- Covers the axle nut of a robotic mower's drive wheel and keeps grass and mud off it. Two per mower, 40,000 a year.
- Datum: the wheel's outer face, on the axle.
- The wheel has a round recess, 34 mm across and 16 deep. Its floor is 3.6 thick.
- Two openings in the floor lie opposite each other. Each is 4.6 wide and runs from 11.2 to 14.6 mm radius.
- A washer of 20 mm lies on the floor, and the shaft's end stands 12.2 above it.
- The cap carries no load beyond brushing twigs, but must stay on while the wheel turns.
- A dealer takes it off to reach the nut, without spoiling it.
- Sun, rain, fertiliser.

With no real load to carry, the cap can hold itself, which saves screws. It is moulded in ASA for the sun. Its 2 mm top lies flush with the wheel's face and leaves 1.8 above the shaft's end.

Two legs pass through the openings and hook behind the floor. The hooks reach 15.2 radius against the opening's 14.6, so each leg bends 0.6 on the way in. Over about 17 mm of length and 2.2 of thickness that strains it by 1.5 x 2.2 x 0.6 / 17² = 0.7%, which ASA stands repeatedly.

The skirt is open outside each leg, so a slide can reach through and form the hook. A flat 0.6 deep on the skirt takes the gate's mark clear of the recess. The same gap admits a blade, but gives it nothing to lift: the flat runs straight down to the skirt's foot, which stands on the recess's floor. With the flat alone, the dealer can't prise the cap off cleanly. So the top's edge has a notch 5 wide and 1.5 deep over one leg, where the skirt is open. A 4 mm screwdriver goes in there, catches under the 1 mm of top that is left outside the leg, and levers against the recess's edge. The leg stands behind the notch and shields the nut, though fine dirt can pass the gaps of about 1 beside it.

The part in build123d (millimetres):

```python
"""Hub cap."""

import math
from build123d import *

WHEEL_WALL = 3.6
ROOT = 0.9
GATE_ROOM = 0.6  # a flat or relief keeps a gate's vestige off the piece beside it
WHEEL_X = 191.5
WHEEL_WIDE = 31
HUB_OUT = 190
CAP_D = 34
CAP_HOOK = 14.4
PRISE_WIDE = 5  # the notch in the top's edge, where a blade prises the cap off
PRISE_DEEP = 1.5
CAP_DEEP = WHEEL_X + WHEEL_WIDE / 2 - 1 - HUB_OUT
SIDES = (1, -1)
CUT = Mode.SUBTRACT


def oblong(wide, long, x=0, y=0):
    return [(x + u * wide / 2, y + v * long / 2) for u, v in ((1, -1), (1, 1), (-1, 1), (-1, -1))]


def outline(corners, radius, z=0, inset=0):
    """An anticlockwise outline at height z, drawn in by inset, with round corners; a corner may name a radius of its own."""
    points, radii, arcs = [Vector(*corner[:2], z) for corner in corners], [(*corner, radius)[2] for corner in corners], []
    for a, b, c, own in zip(points[-1:] + points, points, points[1:] + points[:1], radii):
        u, v = (b - a).normalized(), (c - b).normalized()
        n, m, hand = Vector(-u.Y, u.X), Vector(-v.Y, v.X), math.copysign(1, u.cross(v).Z)
        r = max(own - hand * inset, 0.5) * hand if radius else 0
        centre = b + (n + m) * ((inset + r) / (1 + n.dot(m)))
        arcs.append((centre - n * r, centre - (n + m).normalized() * r, centre - m * r))
    edges = [Edge.make_line(a[2], b[0]) for a, b in zip(arcs, arcs[1:] + arcs[:1])]
    return Wire([e for arc, line in zip(arcs, edges) for e in ([Edge.make_three_point_arc(*arc), line] if radius else [line])])


def drafted(corners, radius, *levels):
    """A solid on an outline, through levels (z, inset)."""
    if len({inset for _, inset in levels}) == 1:
        return Solid.extrude(Face(outline(corners, radius, *levels[0])), (0, 0, levels[-1][0] - levels[0][0]))
    return Solid.make_loft([outline(corners, radius, z, inset) for z, inset in levels], ruled=True)


def across(profile, x0, x1):
    """A side profile (y, z) drawn along x."""
    return Solid.extrude(Face(Wire.make_polygon([(x0, y, z) for y, z in profile])), (x1 - x0, 0, 0))


def turned(profile, at=(0, 0)):
    """A profile (r, z) revolved about a vertical axis; (r, z, None) is the middle of an arc, and (r, z, radius) a round corner."""
    points, edges = [Vector(p[0], 0, p[1]) for p in profile], []
    for k, p in enumerate(profile):
        a, b = points[k - 1], points[k]
        if None in p:
            edges.append(Edge.make_three_point_arc(a, b, points[(k + 1) % len(points)]))
        elif None not in profile[k - 1]:
            edges.append(Edge.make_line(a, b))
    section = Face(Wire(edges))
    for point, radius in ((point, p[2]) for point, p in zip(points, profile) if p[2:] and p[2]):
        section = section.fillet_2d(radius, section.vertices().sort_by_distance(point)[:1])
    return Pos(*at) * Solid.revolve(section, 360, Axis.Z)


def roots(solid, z, way):
    """The edges along which walls, ribs and bosses rise (way 1) or hang (way -1) from the level z."""
    floors = [face for face in solid.faces().filter_by(Plane.XY) if abs(face.center().Z - z) < 0.01 and face.normal_at().Z * way > 0]
    walls = {line for face in solid.faces() if (face.center().Z - z) * way > 0.1 for line in face.edges()}
    return ShapeList(line for face in floors for line in face.edges() if line in walls)


def brick(x0, x1, y0, y1, z0, z1):
    return Solid.make_box(abs(x1 - x0), abs(y1 - y0), abs(z1 - z0), Plane((min(x0, x1), min(y0, y1), min(z0, z1))))


def cap_windows():
    return [brick(side * (CAP_HOOK - 0.8), side * 60, -3.2, 3.2, -CAP_DEEP - 10, -2) for side in SIDES]


barb = 0.8

r, flat, catch = CAP_D / 2, CAP_D / 2 - GATE_ROOM, -CAP_DEEP - WHEEL_WALL - 0.05
leg = [(CAP_HOOK - 2.4, -1), (CAP_HOOK - 2.1, catch - 3.4), (CAP_HOOK - 0.4, catch - 3.4), *[(CAP_HOOK + barb, catch - 1), (CAP_HOOK + barb, catch - 0.35), (CAP_HOOK, catch)] * bool(barb), (CAP_HOOK, -1)]
with BuildPart() as cap:
    add(turned([(0, 0), (r - 1, 0), (r - 0.1, -1), (r - 0.3, -CAP_DEEP, ROOT), (r - 2.1, -CAP_DEEP), (r - 2.3, -2, 1), (0, -2)]))
    add(across([(flat - 0.3, -CAP_DEEP - 1), (r, -CAP_DEEP - 1), (r, 1), (flat - 0.2, 1), (flat - 0.1, -1)], -r, r), mode=CUT)
    if barb:
        add(cap_windows(), mode=CUT)
    add([Rot(0, 0, turn) * (across(leg, -3, 3) & drafted(oblong(3.7, 2 * CAP_D), 0, (catch - 4, 0), (0, -0.3))) for turn in (90, -90)])
    fillet(roots(cap.part, -2, -1).sort_by_distance((0, 0, 0))[:2], ROOT)
    add(brick(r - 0.1 - PRISE_DEEP, r + 1, -PRISE_WIDE / 2, PRISE_WIDE / 2, -2.5, 1), mode=CUT)  # over one leg, where the skirt is open beneath the top

result = cap.part
```
